Cameras under a sprayer's wing need shade and still air. This wall closes the wing's rear between its upper beam and its lower tube.

- Datum: x from the machine's middle, z above level soil.
- The upper beam's underside is at z = 718. The lower tube spans z = 454 to 486 and ends at x = 3,240.
- At the outer end a strut slopes from (3,240, 486) up to (2,990, 718).
- The neighbouring module ends at x = 1,000 and must not be touched when the wing folds.
- M6 threads wait at z = 690, x = 1,040, 1,800, 2,340 and 2,870, and at z = 470, x = 1,120 to 3,120 in steps of 500.
- The five lower screws also hold a rubber skirt with its battens and a guard rail, outside the wall; these weigh some 7 kg together.
- A lamp cable passes through an M20 gland at (2,940, 660).
- Bumps of 3 g, rain and wash water. One per wing, left and right; 500 a year.

The wall only keeps out light and wind, and the frame behind it carries the loads. A flat sheet of 1.52 mm S235 is therefore enough, held by nine screws. It weighs under 7 kg, so 3 g puts only some 20 N on each upper screw, and with the skirt and the rail some 60 N on each lower one. I add no folds: the tubes behind already stiffen it.

The outline follows the frame. It starts at x = 1,008, which leaves 8 mm to the neighbouring module, stops 1 mm below the upper beam, and slopes along the strut at the outer end.

A screw hole of 6.6 mm leaves an M6 screw 0.3 mm all round. That serves the lower five, whose threads lie in one tube. The upper four threads lie in posts that are welded on one by one, and can stand 1 mm off, so through such holes their screws might not go in. The four holes at z = 690 are therefore 9 mm, which leaves 1.5 mm all round, and 18 mm washers under the screws' heads span them. The gland's hole is 20.4 mm.

The laser cuts everything in one go. The edges are then brushed 0.3 mm on both faces, because hands meet them and powder coating thins on a sharp edge. The program breaks only the four long ones; the 31 mm edge at the outer end must be brushed too. Being flat, the same sheet turned over fits the other wing.

CAD program (build123d, mm):

```python
"""Wing rear wall."""

import math
from build123d import *

GA16 = 1.52
EDGE_BREAK = 0.3  # brushed on both sides of the sheet edges that a hand meets, before coating
WING_BEAM = (50.8, 127, 5)
TUBE_32 = (31.75, 31.75, 3)
CLEAR = {3: 3.4, 4: 4.5, 5: 5.5, 6: 6.6, 8: 9, 10: 11, 12: 13.5, 14: 15.5, 16: 17}  # clearance holes by thread
GLAND_HOLE = 20.4
FRAME_TOP = 845
FRAME_LOW = FRAME_TOP - WING_BEAM[1]
WING_IN, WING_OUT, WING_TIP = 1000, 2990, 3240
WING_GAP = 8
LOW_Z = 470  # the lower frame and the guard rail
LOW_TOP, LOW_UNDER = LOW_Z + TUBE_32[1] / 2, LOW_Z - TUBE_32[1] / 2
HANGERS, HANGER_SCREW_Z = (1040, 1800, 2340, 2870), 690
HANGER_HOLE = 9  # for M6 screws with 18 mm washers: the threads in the welded posts can stand 1 mm off
RAIL_BOLTS = (1120, 1620, 2120, 2620, 3120)
MARKER_PORT = (2940, 660)
SUB = Mode.SUBTRACT


def wrap(*corners):
    """A face whose outline runs anticlockwise through points (u, v) and round circles (u, v, radius); a negative radius is a hollow."""
    rings = [(Vector(c[0], c[1]), c[2] if len(c) > 2 else 0) for c in corners]
    lines = []
    for (a, ra), (b, rb) in zip(rings, rings[1:] + rings[:1]):
        turn = math.atan2((b - a).Y, (b - a).X) - math.acos((ra - rb) / (b - a).length)
        out = Vector(math.cos(turn), math.sin(turn))
        lines.append((a + out * ra, b + out * rb))
    edges = []
    for (a, b), (c, _) in zip(lines, lines[1:] + lines[:1]):
        edges.append(Edge.make_line(a, b))
        if (c - b).length > 1e-6:
            edges.append(Edge.make_tangent_arc(b, b - a, c))
    return Face(Wire(edges))


def holes(d, way, depth, points):
    """Holes from each point along way. A hole at a thread's major diameter is tapped."""
    add([Solid.make_cylinder(d / 2, depth + 1, Plane(Vector(p) - way, z_dir=way)) for p in points], mode=SUB)


def through(d, plane, points, reach=30):
    """Holes through a plate that lies about the plane, at its (u, v) points."""
    holes(d, plane.z_dir, 2 * reach, [plane.from_local_coords((*p, -reach)) for p in points])


def break_edges(sheet, t, size, below=math.inf):
    """Chamfers both sides of a sheet's long cut faces, up to the height `below`. Size 0 leaves them as the laser cuts them."""
    across = lambda edge: abs(edge.length - t) < 1e-3
    cut = [face for face in sheet.faces() if face.area > 100 * t and face.center().Z < below and any(map(across, face.edges()))]
    if size:
        chamfer([edge for face in cut for edge in face.edges() if not across(edge)], size)


def wing_wall(edge):
    start, top = WING_IN + WING_GAP, FRAME_LOW - 1
    with BuildPart() as wall:
        extrude(Plane.XZ * wrap((start, LOW_UNDER), (WING_TIP, LOW_UNDER), (WING_TIP, LOW_TOP - 1), (WING_OUT, top), (start, top)), GA16 / 2, both=True)
        break_edges(wall, GA16, edge)
        through(HANGER_HOLE, Plane.XZ, [(x, HANGER_SCREW_Z) for x in HANGERS])
        through(CLEAR[6], Plane.XZ, [(x, LOW_Z) for x in RAIL_BOLTS])
    return wall.part


edge = EDGE_BREAK

with BuildPart() as wall:
    add(wing_wall(edge))
    through(GLAND_HOLE, Plane.XZ, [MARKER_PORT])

result = wall.part
```
